Behind each ankle of a walking robot, the drive that rolls the foot sideways needs an upright carrier. Measured from the roll axis, the foot's base is a 60 mm wide, 14 mm thick deck whose top lies 56 mm below; the carrier bolts against its rear edge. In front sits a reducer with a 93 mm flange, a pilot 56 mm across and 2 mm high, and six M5 threads on an 82 mm circle. Its input shaft runs in a flanged bearing, 19 mm outside, and a bearing cap covers the pulley behind. Two 4 mm dowels on the same 82 mm circle, 120 degrees either side of the top, centre the cap, and its screws pass through the carrier into four of the reducer's threads. A 40 mm motor stands 84 mm above the axis on a 7 mm thick oval slide, which must move 3 mm to tension the belt. Peak torque is 87 N m. Two a year, for a dry room.

One 10 mm plate of 7075 can hold reducer, bearing and motor in line, and it mills from two sides. Its outline follows the load: a 48 mm radius round the reducer, a 22 mm radius round the motor, and straight flanks down to the deck's 60 mm.

The pilot's recess is 3.15 mm deep, which leaves room for an O-ring on the 2 mm pilot. The bearing's seat runs right through, so it is bored in the same clamping as this recess and lies in line with it; only the 1.5 mm deep recess for the bearing's flange is cut from the other face. The motor's slide lies in a pocket 6 mm deep over a 4 mm floor, with two slots for its screws.

At the foot, three M5 screws clamp the plate, and two 4 mm dowels 50 mm apart take the torque. At the peak each carries 87 / 0.05 = 1,740 N, or 138 MPa in shear, which a hardened pin bears easily.

The part in CadQuery (millimetres):

```python
"""Heel plate. Bolts against the rear edge of the foot's base and carries the roll drive.

x runs rearward along the roll axis, from the ankle's pitch axis; the plate lies at x = 77 to 87, and z points up.
"""

import math
import cadquery as cq

CLEARANCE = {2: 2.4, 2.5: 2.9, 3: 3.4, 4: 4.5, 5: 5.5, 6: 6.6, 8: 9}
COUNTERBORE = {2.5: 5, 3: 6.5, 4: 8, 5: 9.5, 6: 11, 8: 14}
FLUSH_HEAD = 2.24  # ISO 10642: head over thread diameter
LEAD_IN = 0.5
PILOT_PLAY = 0.04
DOWEL_D = 4
DOWEL_FIT = 0.02


def ring(circle, angles):
    """Points on a bolt circle, in (y, z), with angles from the z axis."""
    return [(circle / 2 * math.sin(math.radians(a)), circle / 2 * math.cos(math.radians(a))) for a in angles]


HEEL_GEAR_PILOT, HEEL_GEAR_CIRCLE, HEEL_GEAR_BOLT, HEEL_GEAR_HOLES = 56, 82, 5, 6
GEAR_PILOT = 2
O_RING = 1.5
O_RING_SQUEEZE = 0.35
PILOT_RECESS = GEAR_PILOT + O_RING - O_RING_SQUEEZE
MOTOR_SHAFT = 6
BEARING_OUTSIDE, BEARING_FLANGE = 19, (22, 1.5)  # flanged, so that its seat is bored in line with the gear's
SEAT_FREE = 0.01
PLATE = 10
BELT_PITCH = 3
PINION_TEETH = 24
MOTOR_EAR = 22
SLIDE_THICK, SLIDE_FLOOR, SLIDE_RADIUS, SLIDE_SCREWS, SLIDE_EAR, SLIDE_TRAVEL, SLIDE_PLAY = 7, 4, 16, 16, 4, (-1, 2), 0.4
SLIDE_BOLT = 4


def centres(belt, teeth):
    """From a large pulley to its motor, where a stock belt of this length runs without an idler."""
    spare, step = belt - (teeth + PINION_TEETH) * BELT_PITCH / 2, (teeth - PINION_TEETH) * BELT_PITCH / math.tau
    return (spare + math.sqrt(spare ** 2 - 8 * step ** 2)) / 4


ANKLE_ROLL_FACE = 87
ROLL_DISC = 48
ANKLE_DECK, DECK_HALF_WIDTH = (-70, -56), 30  # the ankle's base, from the roll axis
DECK_BOLT, DECK_SUNK = 5, 5
ANKLE_ROLL_MOTOR = (0, centres(318, 72))


def wrap(workplane, *rounds):
    """A taut line that runs anticlockwise round circles (x, y, r): r = 0 is a corner."""
    runs = []
    for (x0, y0, r0), (x1, y1, r1) in zip(rounds, rounds[1:] + rounds[:1]):
        angle = math.atan2(y1 - y0, x1 - x0) - math.acos((r0 - r1) / math.hypot(x1 - x0, y1 - y0))
        nx, ny = math.cos(angle), math.sin(angle)
        runs.append(((x0 + nx * r0, y0 + ny * r0), (x1 + nx * r1, y1 + ny * r1)))
    line = workplane.moveTo(*runs[0][0])
    for (_, end), (following, _) in zip(runs, runs[1:] + runs[:1]):
        line = line.lineTo(*end)
        if math.dist(end, following) > 1e-6:
            line = line.tangentArcPoint(following, relative=False)
    return line.close()


under = ANKLE_DECK[0]
front = ANKLE_ROLL_FACE - PLATE
face = cq.Workplane("YZ", origin=(ANKLE_ROLL_FACE, 0, 0))

plate = wrap(
    cq.Workplane("YZ", origin=(front, 0, 0)),
    (DECK_HALF_WIDTH, under, 0),
    (0, 0, ROLL_DISC),
    (*ANKLE_ROLL_MOTOR, MOTOR_EAR),
    (0, 0, ROLL_DISC),
    (-DECK_HALF_WIDTH, under, 0),
).extrude(PLATE)

# the gear's pilot and the input bearing's seat
pilot = (HEEL_GEAR_PILOT + PILOT_PLAY) / 2
seat = (BEARING_OUTSIDE + SEAT_FREE) / 2
flange = (BEARING_FLANGE[0] + 0.5) / 2
shoulder = ANKLE_ROLL_FACE - BEARING_FLANGE[1]
bore = (
    cq.Workplane("XY")
    .polyline([
        (front, 0),
        (front, pilot + LEAD_IN),
        (front + LEAD_IN, pilot),
        (front + PILOT_RECESS, pilot),
        (front + PILOT_RECESS, seat),
        (shoulder - LEAD_IN, seat),
        (shoulder, seat + LEAD_IN),
        (shoulder, flange),
        (ANKLE_ROLL_FACE, flange),
        (ANKLE_ROLL_FACE, 0),
    ])
    .close()
    .revolve(360, (0, 0, 0), (1, 0, 0))
)
plate = plate.cut(bore)

# the gear flange's holes: the two in the belt's way are countersunk, the others lie under the cap's wall
every = [(k + 0.5) * 360 / HEEL_GEAR_HOLES for k in range(HEEL_GEAR_HOLES)]
plate = (
    plate.copyWorkplane(face)
    .pushPoints(ring(HEEL_GEAR_CIRCLE, [every[0], every[-1]]))
    .cskHole(CLEARANCE[HEEL_GEAR_BOLT], FLUSH_HEAD * HEEL_GEAR_BOLT, 90)
    .copyWorkplane(face)
    .pushPoints(ring(HEEL_GEAR_CIRCLE, every[1:-1]))
    .hole(CLEARANCE[HEEL_GEAR_BOLT])
)

# the cap's dowels, between its screws
plate = (
    plate.copyWorkplane(face)
    .pushPoints(ring(HEEL_GEAR_CIRCLE, [s * 2 * 360 / HEEL_GEAR_HOLES for s in (-1, 1)]))
    .hole(DOWEL_D - DOWEL_FIT)
)

# the pocket for the motor's slide, the slots for its screws, and the hole for the shaft
near, far = (ANKLE_ROLL_MOTOR[1] + travel for travel in SLIDE_TRAVEL)
body, ear = SLIDE_RADIUS + SLIDE_PLAY, SLIDE_EAR + SLIDE_PLAY
pocket = wrap(
    cq.Workplane("YZ", origin=(ANKLE_ROLL_FACE - SLIDE_FLOOR, 0, 0)),
    (-SLIDE_SCREWS, near, ear),
    (0, near, body),
    (SLIDE_SCREWS, near, ear),
    (SLIDE_SCREWS, far, ear),
    (0, far, body),
    (-SLIDE_SCREWS, far, ear),
).extrude(-SLIDE_THICK)
middle = (near + far) / 2
plate = (
    plate.cut(pocket)
    .copyWorkplane(face)
    .pushPoints([(s * SLIDE_SCREWS, middle) for s in (-1, 1)])
    .slot2D(far - near + CLEARANCE[SLIDE_BOLT], CLEARANCE[SLIDE_BOLT], 90)
    .cutBlind(-PLATE)
    .copyWorkplane(face)
    .pushPoints([(0, middle)])
    .hole(MOTOR_SHAFT + 4)
)

# the screws into the ankle's base, and two dowels that carry the axis's torque
deck = sum(ANKLE_DECK) / 2
plate = (
    plate.copyWorkplane(face)
    .pushPoints([(y, deck) for y in (-14, 0, 14)])
    .cboreHole(CLEARANCE[DECK_BOLT], COUNTERBORE[DECK_BOLT], DECK_SUNK)
    .copyWorkplane(face)
    .pushPoints([(s * 50 / 2, deck) for s in (-1, 1)])
    .hole(DOWEL_D - DOWEL_FIT)
)

result = plate
```
